- Job: holds the two charging contacts at the rear of a delivery robot and insulates them from its steel frame.
- Datum: the middle of the cable window, on the frame's outer face; y across, z up, depth outward.
- Frame: 3 mm steel with a cable window 60 × 26 mm and two 4.5 mm holes at y ±36, reached from inside.
- Contacts: brass bars 50 × 10 × 8 mm, level, at z ±8. Their backs lie 28 mm out from the datum. Each has M4 threads at y ±15.
- The M4 screws come from inside, through brass sleeves 6 mm in diameter and 3 mm long, and also hold the ring terminals.
- Room: an opening of 91.5 × 33.5 mm in the outer skin.
- Load: 12 N from the dock's springs, up to 90 N if the robot overruns.
- Electrical: 29.2 V, 6 A, indoors.
- Needed: 1,000 a year.

The block must insulate, stand 28 mm off the frame and leave room behind the contacts for terminals. A cup open toward the frame does all three.

- **Material:** flame-retardant PC-ABS, since 6 A passes through screwed joints that may warm up.
- **Process:** injection moulding. The cup draws straight off its core, with 1 degree of draft.
- **Size:** 90 × 32 mm at the rim, which leaves over 1 mm to the skin's opening where the block passes it.
- **Walls:** 2.5 mm at the sides and 3 mm at the floor. The floor is as thick as the sleeves are long, so the M4 screws clamp on brass and the plastic can't creep under them.
- **Holes:** four of 6.3 mm for the sleeves. The bars keep a 6 mm gap between them.
- **Fixing:** two 7 mm bosses at y ±36 take 3.5 mm tapping screws from inside the frame. A 1.6 mm rib ties each boss to the end wall.
- **Strength:** 90 N on about 560 mm² of wall is 0.16 MPa. The floor is stressed more: each bar puts 45 N on it, 5 mm from a side wall, which is a moment of 225 N mm. Two sleeve holes leave 37 mm of the 3 mm floor under a bar's 50 mm, so it bends at 4 MPa. PC-ABS yields at about 55 MPa.

The model, in build123d:

```python
"""Contact block. The origin is the brief's datum, but here x runs across, y down and z outward from the frame."""

import math
from build123d import *

WALL = 3
THIN_WALL = 2.5
BOSS_D = 7
PILOT_D = 2.8
PORT_W = 90
PORT_H = 32
PORT_DEPTH = 28
PORT_PITCH = 72
CONTACT_STEP = 16
CONTACT_PITCH = 30
SLEEVE_D = 6
X = Vector(1, 0, 0)
Z = Vector(0, 0, 1)
UP = (Align.CENTER, Align.CENTER, Align.MIN)
SIDES = (1, -1)


def tan(degrees):
    return math.tan(math.radians(degrees))


def level(z, tilt=0):
    """A plane at height z; a tilt makes it rise toward +x."""
    return Plane((0, 0, z), X.rotate(Axis.Y, -tilt), Z.rotate(Axis.Y, -tilt))


def at(x, y, z, way=Z):
    return Plane((x, y, z), z_dir=way).location


def grid(pitch, about=(0, 0)):
    return [(about[0] + i * pitch[0] / 2, about[1] + k * pitch[1] / 2) for i in SIDES for k in SIDES]


def holes(plane, points, diameter, reach=6):
    """Drills the piece in hand at these points of a plane, as far as reach to both sides."""
    with Locations(*[plane.location * Pos(*p) for p in points]):
        Cylinder(diameter / 2, 2 * reach, mode=Mode.SUBTRACT)


def block(plane, centre, length, width, radius, height, flare=0):
    """A block with round corners that stands on a plane and widens by the angle flare on its way."""
    grow = abs(height) * tan(flare)
    with BuildPart() as solid:
        for lift, more in ((0, 0), (height, grow)):
            with BuildSketch(plane.offset(lift)):
                with Locations(centre):
                    RectangleRounded(length + 2 * more, width + 2 * more, radius + more)
            if not flare:
                extrude(amount=height)
                return solid.part
        loft(ruled=True)
    return solid.part


def cones(seats, diameter, height, flare, lift=0):
    """Round bosses or wells that widen from each seat along its z."""
    with BuildPart() as solid:
        with Locations(*[seat * Pos(0, 0, lift) for seat in seats]):
            Cone(diameter / 2, diameter / 2 + height * tan(flare), height, align=UP)
    return solid.part


bosses = [at(s * PORT_PITCH / 2, 0, 0) for s in SIDES]
with BuildPart() as cup:
    add(block(Plane.XY, (0, 0), PORT_W, PORT_H, 6, PORT_DEPTH, -1))
    add(block(Plane.XY, (0, 0), PORT_W - 2 * THIN_WALL, PORT_H - 2 * THIN_WALL, 3.5, PORT_DEPTH - WALL, -1), mode=Mode.SUBTRACT)
    add(cones(bosses, BOSS_D, PORT_DEPTH - 1, 0.6))
    add([block(Plane.XY, (s * (PORT_PITCH / 2 + 5), 0), 5, 1.6, 0.5, PORT_DEPTH - 1, 0.6) for s in SIDES])  # ties each boss to the wall
    add(cones(bosses, PILOT_D, PORT_DEPTH - WALL, -0.5), mode=Mode.SUBTRACT)
    holes(level(PORT_DEPTH), grid((CONTACT_PITCH, CONTACT_STEP)), SLEEVE_D + 0.3)

result = cup.part
```
